The front of a two-wheeled heater stands on two rubber feet. This part carries them below the frame's front cross tube.

- The cross tube is 25.4 mm square and 457 long, with its underside 140.4 mm above the floor; the part is welded to that underside. The tube's ends are mitred at 45° into side rails of the same tube, level with it below.
- Each foot is 58 mm across and 25.4 high, with an M8 stud 35 long on top, a 2 mm washer and a cap nut. The foot's seat must be flat over the full 58 mm from side to side.
- Feet at least 250 mm apart, nothing wider than the cross tube.
- Standing load 400 N over both feet; allow three times that when the machine is set down hard.
- Wet yards and gravel. 1,500 a year.

A single U of tube gives both legs and the seat for the feet, with only two welds. I use the frame's own 25.4 × 2 mm square tube in S355, bent and drilled, then welded to the frame and powder coated with it.

The legs stand 422 mm apart on centre, which leaves nearly 5 mm of frame outside each for the weld. Each leg crosses a mitre seam, which is ground flush underneath first. The bends have a 42 mm centreline radius, so the bottom is straight out to 169 mm from the middle. With the stud holes at 140, a 58 mm foot ends exactly there and bears on flat tube from side to side. The 9 mm holes go through both walls, and the 35 mm stud leaves 7.6 mm for its nut.

Set down hard, each foot takes 600 N at 71 mm from its leg: 43 N·m, about 50 MPa at the drilled section.

The part in CadQuery (millimetres):

```python
"""Leg loop. The origin is midway between the legs on the bottom tube's centreline, 38.1 mm above the floor; Z points up."""

import cadquery as cq

TUBE, TUBE_WALL, TUBE_CORNER = 25.4, 2, 3
WHEEL_D = 265
AXLE_D = 15.875
DECK = WHEEL_D / 2 + AXLE_D / 2 + TUBE
LOOP_X, LOOP_R = 211, 42
FOOT_X = 140
FOOT_H = 25.4
M8_CLEAR = 9


def rounded_square(size, corner):
    return cq.Sketch().rect(size, size).vertices().fillet(corner).reset()


LOOP_H = DECK - TUBE - FOOT_H - TUBE / 2
LOOP_WAY = (
    cq.Workplane("XZ")
    .moveTo(-LOOP_X, LOOP_H)
    .lineTo(-LOOP_X, LOOP_R)
    .tangentArcPoint((LOOP_R, -LOOP_R))
    .lineTo(LOOP_X - LOOP_R, 0)
    .tangentArcPoint((LOOP_R, LOOP_R))
    .lineTo(LOOP_X, LOOP_H)
)

square_tube = rounded_square(TUBE, TUBE_CORNER).face(
    rounded_square(TUBE - 2 * TUBE_WALL, TUBE_CORNER - TUBE_WALL), mode="s"
)

bores = (
    cq.Workplane("XY")
    .pushPoints([(-FOOT_X, 0), (FOOT_X, 0)])
    .circle(M8_CLEAR / 2)
    .extrude(TUBE, both=True)
)

loop = (
    cq.Workplane("XY", origin=(-LOOP_X, 0, LOOP_H))
    .placeSketch(square_tube)
    .sweep(LOOP_WAY)
    .cut(bores)
)

result = loop
```
